A spray head hangs on a rod under a drone's arm and must swing aside by hand for packing. This piece is the rod's upper end. Heights are from the pivot.
- Fork above: cheeks 24.2 apart, roof 11 up. A 5 mm pin in each cheek reaches in to 7 from the middle.
- A sprung 5 mm ball in each cheek, 15 below the pivot, presses with 36 to 60 N.
- It must click in upright and at 45 degrees each way, and stop just beyond.
- Rod: 18 outside, bonded in, its top 8 below the pivot.
- An 8 mm hose and a 3.5 lead pass down the middle, side by side, and must not be pinched.
- Rod and head weigh 0.3 kg, centred 200 down; hold them against 1 g sideways.
- Spray, grit, washing; 800 a year.

The hose and lead need the middle, so no pin can cross it. I mill a block 24 wide with a 14 mm slot from above. That leaves two ears 5 thick, and each pin ends flush with its ear's inside.

The top is rounded to 10.8 about the pivot, 0.2 under the roof. Flats at 45 degrees run down from it on both sides, and meet the roof just after the 45 degree click. They are the stops, so no extra part is needed.

Each side has three dimples, 4.4 across, at 15 from the pivot. With 45 degree flanks the two balls hold at least 2 x 36 N x 15 mm = 1.1 N m. The head asks 0.6 at 1 g.

The rod is bonded 20 deep in an 18.1 bore. The material is 6061-T6 with 25 µm hard anodising, because the balls rub on it. The bond seat stays bare.

CAD program (CadQuery, mm):

```python
"""Rod knuckle. The hose and the lead pass between its ears. Heights here are from the arm's axis; the pivot lies at z = -60."""

import math
import cadquery as cq

KNUCKLE_L, KNUCKLE_W, KNUCKLE_R, KNUCKLE_END, KNUCKLE_SLOT = 28, 24, 10.8, -88, (14, -65)  # the slot's width and floor
ROD_PIVOT_Z = -60
ROD_PIN_D = 5
ROD_FOLD = 45
DETENT_R = 15
DIMPLE_D = 4.4
ROD_D = 18
ROD_TOP = -68


def polar(r, angle, about=(0, 0)):
    return about[0] + r * math.cos(math.radians(angle)), about[1] + r * math.sin(math.radians(angle))


def tan(angle):
    return math.tan(math.radians(angle))


def dimple(d, depth, sink):
    """A countersunk, flat-bottomed detent hole in both cheeks, on the y axis."""
    r, face = d / 2, KNUCKLE_W / 2
    return (
        cq.Workplane("XY")
        .polyline([(0, face), (sink / 2, face), (r, face - (sink / 2 - r)), (r, face - depth), (0, face - depth)])
        .close()
        .revolve(360, (0, 0, 0), (0, 1, 0))
        .mirror("XZ", union=True)
    )


ROD_SEAT = ROD_D + 0.1

apex = ROD_PIVOT_Z + KNUCKLE_R / math.cos(math.radians(ROD_FOLD))
shoulder = apex - KNUCKLE_L / 2 * tan(ROD_FOLD)

knuckle = (
    cq.Workplane("XZ")
    .polyline([
        (0, apex),
        (KNUCKLE_L / 2, shoulder),
        (KNUCKLE_L / 2, KNUCKLE_END),
        (-KNUCKLE_L / 2, KNUCKLE_END),
        (-KNUCKLE_L / 2, shoulder),
    ])
    .close()
    .extrude(KNUCKLE_W / 2, both=True)
    .edges("|Y and >Z").fillet(KNUCKLE_R)
    .edges("|Y and <Z").fillet(2)
)

# slot between the ears
slot = (
    cq.Workplane("XY", origin=(0, 0, KNUCKLE_SLOT[1]))
    .rect(2 * KNUCKLE_L, KNUCKLE_SLOT[0])
    .extrude(apex - KNUCKLE_SLOT[1])
)

# rod seat, and the passage from it to the slot
seat = cq.Workplane("XY", origin=(0, 0, KNUCKLE_END)).circle(ROD_SEAT / 2).extrude(ROD_TOP - KNUCKLE_END)
passage = cq.Workplane("XY", origin=(0, 0, ROD_TOP)).circle(KNUCKLE_SLOT[0] / 2).extrude(KNUCKLE_SLOT[1] - ROD_TOP)

# pivot pin hole through both ears
pin_hole = (
    cq.Workplane("XZ", origin=(0, 0, ROD_PIVOT_Z))
    .circle((ROD_PIN_D + 0.1) / 2)
    .extrude(KNUCKLE_W / 2, both=True)
)

knuckle = knuckle.cut(slot).cut(seat).cut(passage).cut(pin_hole)

# detent dimples
for turn in (-ROD_FOLD, 0, ROD_FOLD):
    x, z = polar(DETENT_R, turn - 90, (0, ROD_PIVOT_Z))
    knuckle = knuckle.cut(dimple(2, 1.5, DIMPLE_D).translate((x, 0, z)))

result = knuckle
```
